- Gives a robot's metal fingertip grip on tools, handles and boxes.
- The fingertip's gripping face is flat, 16.4 mm wide, and runs from its joint axis to 40 mm beyond it. There it begins to round off.
- A slot 5.4 mm wide opens this face from the joint to 11 mm beyond it. The next finger bone moves in there.
- Load: about 10 N on each finger when three of them hold 3 kg.
- Lab air, with some hydraulic oil on the hands.
- The pad wears and will be replaced.
- 16 a year, the same for fingers and thumbs.

Oil on the hands rules out natural rubber, so the pad is NBR. It is cut by laser from 2 mm sheet: a flat pad needs no mould, and a lab can cut its own spares.

The pad is 14 mm wide, which leaves 1.2 mm of metal on each side, so its edges don't catch. At 26 mm long it fits between the slot and the rounded tip: placed from 13 to 39 mm, it stays clear of the moving bone and wholly on the flat, where glue holds best.

The load is light, 10 N over about 360 mm², or 0.03 MPa. The thickness is there to bed onto edges, not for strength. Corners of 3 mm radius are harder to peel up than square ones.

CAD program (CadQuery, mm):

```python
"""Finger pad. z = 0 is the glued face; the origin is its middle, 26 mm beyond the fingertip's joint axis, and y runs along the finger."""

import cadquery as cq

PAD_T = 2

rubber = (
    cq.Workplane("XY")
    .rect(14, 26)
    .extrude(PAD_T)
    .edges("|Z")
    .fillet(3)
)

result = rubber
```
